Both leads of a servo motor leave through plastic caps, and each needs a seal round its 6.5 mm jacket against water and oil, 120,000 a year in all. Measured from the cap's outer face and the metal seat below it, the lead's axis is 6 mm up; the cap's wall is 1.5 mm thick, with an arched mouth 6.7 mm wide that is open down to the seat, and behind it lies an arched pocket 9 mm wide and 5.4 mm long, round at the top about the lead's axis. A rubber gasket, 1.5 mm thick when free, closes the pocket from below, and the cap comes straight down over lead and seal.

The cap closes from above, so the seal is an arch with a flat foot: it is pressed from the top and sides by the pocket and from below by the gasket. NBR takes the oil, and the mould opens along the lead.

The arch is 9.6 mm wide in a 9 mm pocket. That squeezes the 1.55 mm of rubber beside the jacket by 0.3 mm, about a fifth. The bore equals the jacket at 6.5 mm, so the grommet slides on easily and grips only once the cap is down. Its sides lean 1.3°, which helps the cap over it.

Rubber hardly compresses in volume, so the 4.3 mm length leaves 1.1 mm of the pocket free for it to bulge into. Round the jacket the arch has a section of 46.7 mm² and the pocket, above the gasket, 39.5 mm², so 201 mm³ of rubber meets 213 mm³ of room, and the squeezed arch grows to 5.1 mm long. An arch of 5 mm would bring 233 mm³; the 20 mm³ too much would push out along the lead or hold the cap up.

The mouth would stay open under the lead. A tongue 6.7 mm wide and 1.2 mm thick fills it there and cradles the jacket.

The part in FreeCAD (millimetres):

```python
"""Grommet."""

from math import radians, tan
import FreeCAD as App
import Part
from FreeCAD import Vector

CABLE_D, CABLE_H = 6.5, 6
OUTLET_WALL = 1.5
GASKET_T = 1.5
GROMMET_W = 9
GROMMET_L = 4.3  # squeezed, it grows to 5.1 in the 5.4 pocket
GROMMET_SQUEEZE = 0.3
MOUTH_W = 6.7
TONGUE_H = 3


def slope(angle):
    return tan(radians(angle))


def arch(width, at, foot=0):
    """An arch round the lead, across x at that distance behind the cap's outer face."""
    lean = CABLE_H * slope(1)
    left = Vector(at, -width / 2, CABLE_H)
    right = Vector(at, width / 2, CABLE_H)
    sides = Part.makePolygon([
        left,
        Vector(at, -width / 2 - lean, foot),
        Vector(at, width / 2 + lean, foot),
        right,
    ])
    top = Part.Arc(right, Vector(at, 0, CABLE_H + width / 2), left).toShape()
    return Part.Face(Part.Wire(sides.Edges + [top]))


grommet = arch(GROMMET_W + 2 * GROMMET_SQUEEZE, OUTLET_WALL, GASKET_T).extrude(Vector(GROMMET_L, 0, 0))
tongue = Part.makeBox(OUTLET_WALL - 0.3, MOUTH_W, TONGUE_H, Vector(0.3, -MOUTH_W / 2, GASKET_T))
grommet = grommet.fuse(tongue).removeSplitter()
cable = Part.makeCylinder(CABLE_D / 2, OUTLET_WALL + GROMMET_L, Vector(0, 0, CABLE_H), Vector(1, 0, 0))
grommet = grommet.cut(cable).removeSplitter()

result = grommet
Part.show(result)
```
